- Aircraft half of a tool-free twist coupling that carries a drone's camera head; 300 a year.
- Datum: the coupling's axis and the plate face it hangs from; angles seen from above.
- M2 screws come down through that plate at 15.6 mm radius, at 60°, 195° and 297°.
- The plug enters from below. Its neck is 21.6 mm across, and its head 21.9 mm between the lugs. Three round lugs, 6 mm wide with 1.8 mm fillets at their roots, centred at 10.5 mm radius and 3.8 mm thick, rest at 25°, 160° and 270° when home, their undersides 4 mm below the datum.
- 3 mm below the datum the plug has a seat for an M3 locking screw at 90°, and a dimple for an M4 ball plunger at 315°.
- The plug's 33 mm flange lies 6.1 mm below the datum, and another plate 8 mm below it.
- Loads: 27 N downward; 0.08 N m of twist.
- Coupled daily by gloved, hurried hands.

Daily coupling wears edges, so the ring is 6061 aluminium, anodised. It is turned to 36 mm across and 6 mm high, and the lug tracks are milled from above in a second set-up.

A 2 mm lip at the bottom carries the lugs, up to 10 N each in a hard landing, since their uneven spacing shares the 27 N unevenly. Each lug passes a gate in the lip and turns 35° along a 6.5 mm wide track to its stop. The track is 4 mm high, 0.2 mm more than the lug. Gates follow the plug's uneven spacing, so it enters one way only, and their corners are rounded by 2.2 mm to clear the fillets at the lugs' roots.

Screws and plunger stand between the tracks. There the wall is a full 7 mm, which gives the M3 locking screw and the M4 plunger enough thread. The plunger holds the head while the user tightens the locking screw, and that screw then keeps motor torque from untwisting it.

The part in OpenSCAD (millimetres):

```openscad
// Coupling socket. z points up from its underside; the plate face it hangs from, the brief's datum, is at z = 6.

$fn = 96;
eps = 0.01;

SOCKET_D = 36;
SOCKET = 6;
SOCKET_LIP = 2;
BAYONET_D = 22;
LUG_ANGLES = [25, 160, 270];
LUG_R = 10.5;
LUG_D = 6;
LUG_PLAY = 0.5;
TWIST = 35;
GATE_ROUND = 2.2;
SOCKET_HOLE_R = 15.6;
SOCKET_HOLE_ANGLES = [60, 195, 297];
DETENT_ANGLE = 315;

function polar(radius, angle) = radius * [cos(angle), sin(angle)];

// A radial hole from the axis outwards, at half the socket's height.
module radial_hole(d, angle) {
    translate([0, 0, SOCKET / 2])
        rotate([0, 90, angle])
            cylinder(d = d, h = SOCKET_D);
}

// A lug's way from its gate on through sweep degrees; its inner side lies within the bore.
module lug_way(sweep) {
    width = LUG_D + LUG_PLAY;
    steps = 12;
    for (a = sweep > 0 ? [0, sweep] : [0])
        rotate(a) translate([LUG_R, 0]) circle(d = width);
    if (sweep > 0)
        polygon(concat(
            [[0, 0]],
            [for (i = [0 : steps]) polar(LUG_R + width / 2, sweep * i / steps)]
        ));
}

// The bore with a way for each lug, from its gate on through sweep degrees; the corners clear the lugs' roots.
module bayonet_opening(sweep) {
    offset(r = -GATE_ROUND) offset(delta = GATE_ROUND)
        union() {
            circle(d = BAYONET_D);
            for (angle = LUG_ANGLES)
                rotate(angle - TWIST) lug_way(sweep);
        }
}

difference() {
    cylinder(d = SOCKET_D, h = SOCKET);

    translate([0, 0, -eps])
        linear_extrude(SOCKET_LIP + 2 * eps) bayonet_opening(0);
    translate([0, 0, SOCKET_LIP])
        linear_extrude(SOCKET) bayonet_opening(TWIST);

    for (angle = SOCKET_HOLE_ANGLES)
        translate(concat(polar(SOCKET_HOLE_R, angle), [-eps]))
            cylinder(d = 2, h = SOCKET + 2 * eps);

    radial_hole(3, 90);
    radial_hole(4, DETENT_ANGLE);
}
```
